Sintered magnets chip, and they collect steel dust that has to be wiped off. This cover protects the magnet row of a linear motor track.

- Datum: the steel plate's top face, on the row's centre line.
- Magnets: 9 mm wide, tops at 3.75 mm, with 0.05 mm of glue above them. The cover must seat on them, not on the plate.
- A moving unit passes at 4.6 mm; keep at least 0.5 mm clear of it.
- Screw-head recesses begin 5 mm either side of the centre line and must stay open.
- The section is nominally 180 mm long and must end 0.15 mm short at each end. Both ends slant 10 degrees, alike: seen from above, looking along the row, their left side lies farther on.
- It must not short the magnets' flux.
- Liquid resin is dosed into the upturned cover before the plate is pressed on; air and surplus need a way out.
- Wiped with isopropanol. Quantity: 2,000 a year.

Every tenth of a millimetre over the magnets costs force, so the cover is thin: 0.2 mm of non-magnetic 304 stainless, laser cut and folded into a channel. It reaches 4.0 mm above the plate and leaves 0.6 mm to the moving unit.

The channel is 10 mm wide outside, the most that keeps the screw recesses open. Inside it is 9.6 mm wide, 0.3 mm clear of the magnets on each side. The inside bend radius of 0.3 mm is more than the sheet's thickness, so it folds without cracking, and it ends just where the magnets' edges begin.

The legs stop 0.3 mm above the plate. The cover therefore rests on the magnets whatever the small errors in leg length, and the slit along each leg lets air and spare resin escape. The ends are cut at the section's 10 degree slant. They are open, so the upturned channel can't hold liquid resin by itself: the potting fixture must close both ends with non-stick stops at the same slant until the resin has cured.

CAD program (FreeCAD, mm):

```python
"""Magnet cover."""

from math import radians, tan

import FreeCAD as App
import Part
from FreeCAD import Vector

POLE_PITCH = 15
POLES = 12
TRACK_L = POLES * POLE_PITCH
END_PLAY = 0.15  # at each end, so that tracks lie end to end at the hole pitch
TRACK_ENDS = (END_PLAY, TRACK_L - END_PLAY)
SKEW = 10  # of the ends; the magnets slant alike, against cogging
SLANT = -tan(radians(SKEW))
COVER_W, COVER_H = 10, 4
COVER_T, COVER_R = 0.2, 0.3
COVER_LIFT = 0.3  # its legs stop short of the plate, so that it seats on the magnets
MAGNET_ROOM = COVER_H - COVER_T


def skewed(width, start, end):
    """Corners of a strip along y whose ends slant by SKEW."""
    half = width / 2
    return [(x, y + x * SLANT) for x, y in ((-half, start), (half, start), (half, end), (-half, end))]


def channel_block(width, height, radius):
    """A bar as long as the track, with rounded upper edges and slanted ends."""
    corners = [Vector(x, y, COVER_LIFT) for x, y in skewed(width, *TRACK_ENDS)]
    profile = Part.Face(Part.makePolygon(corners + corners[:1]))
    block = profile.extrude(Vector(0, 0, height - COVER_LIFT))
    upper_edges = [
        e for e in block.Edges
        if abs(e.CenterOfMass.z - height) < 1e-4 and abs(abs(e.CenterOfMass.x) - width / 2) < 1e-4
    ]
    return block.makeFillet(radius, upper_edges)


outside = channel_block(COVER_W, COVER_H, COVER_R + COVER_T)
inside = channel_block(COVER_W - 2 * COVER_T, MAGNET_ROOM, COVER_R)
cover = outside.cut(inside)

result = cover
Part.show(result)
```
